- Keeps a strapped-on battery from sliding on a drone's metal deck, outdoors from -10 to 40 °C.
- Datum: the point on the deck amid the drone's four motors, x left, y aft, in mm. The deck runs from y -93.7 to 116 and is at least 29 wide from y -46 to 106.
- Strap slots in the deck lie in pairs at x ±2.8 to ±8.2 and must stay open. Towards the outer edge their ends shift 2.5 aft, but those from y 10 to 49 and at 105.5 shift 2.5 forward. At the inner edge they run over y -50 to -28.5, -22 to -16.5, -10.5 to 10, 15 to 20.5, 28.5 to 49, 56.5 to 62, 66 to 75.5 and 81.5 to 105.5.
- Screw heads, 5.7 across and 1.65 high, stand at (±12.5, 53.5); the battery must not rest on them.
- The battery is 140 x 50 and presses with up to 89 N.
- One per aircraft, 3,000 a year.

Grip and weather call for rubber, and a flat shape full of slots calls for a cutting die. The pad is 2 mm EPDM, bonded to the deck. That thickness lifts the battery 0.35 mm above the screw heads.

It is 27 mm wide, which leaves 1 mm of deck on each side so that the edge doesn't get caught and peel. Six pairs of slots repeat those in the deck exactly, so a strap meets no rubber flap. The pad's front end tapers along the rear edge of the first slots and laps over it by about half a millimetre at most, which a strap pushes aside. At the back, the last slots are left as open notches with a tongue between them that ends at y 100.5.

Two notches in the sides, 6.6 mm long, go round the screw heads with 0.45 mm to spare, so the deck can be unscrewed with the pad in place.

CAD program (CadQuery, mm):

```python
"""Battery pad."""

import cadquery as cq

PAD_T = 2
POST_X = 12.5
POST_Y = 53.5
SLOT_IN, SLOT_OUT, SLOT_R = 2.8, 8.2, 1.2
SLOTS = [(-22, -19.5, -14, -16.5), (-10.5, -8, 7.5, 10), (15, 12.5, 18, 20.5), (28.5, 26, 46.5, 49), (56.5, 59, 64.5, 62), (66, 68.5, 78, 75.5)]
TAIL_SLOT = (81.5, 84, 103, 105.5)
PAD_X, PAD_NOSE, PAD_SHOULDER, PAD_END, PAD_TONGUE, PAD_NOTCH = 13.5, -30.5, -23.5, 95, 100.5, 3.3


def both_sides(half):
    """The corners of a left half, followed by their mirror images."""
    return list(half) + [(-c[0], *c[1:]) for c in reversed(half) if c[0]]


PAD_HALF = [(0, PAD_NOSE, 3), (PAD_X, PAD_SHOULDER, 1), (PAD_X, POST_Y - PAD_NOTCH, 0.5), (POST_X - PAD_NOTCH, POST_Y - PAD_NOTCH, 3), (POST_X - PAD_NOTCH, POST_Y + PAD_NOTCH, 3),
            (PAD_X, POST_Y + PAD_NOTCH, 0.5), (PAD_X, PAD_END, 1), (SLOT_OUT, PAD_END, 1), (SLOT_OUT, TAIL_SLOT[1], SLOT_R), (SLOT_IN, TAIL_SLOT[0], SLOT_R), (SLOT_IN, PAD_TONGUE, 1)]

corners = both_sides(PAD_HALF)
pad = cq.Workplane("XY").polyline([(x, y) for x, y, _ in corners]).close().extrude(PAD_T)
for x, y, radius in corners:
    pad = pad.edges(cq.selectors.NearestToPointSelector((x, y, PAD_T / 2))).fillet(radius)

for slot in SLOTS:
    cutter = (
        cq.Workplane("XY")
        .polyline(list(zip((SLOT_IN, SLOT_OUT, SLOT_OUT, SLOT_IN), slot)))
        .close()
        .extrude(PAD_T)
        .edges("|Z")
        .fillet(SLOT_R)
    )
    pad = pad.cut(cutter).cut(cutter.mirror("YZ"))

result = pad
```
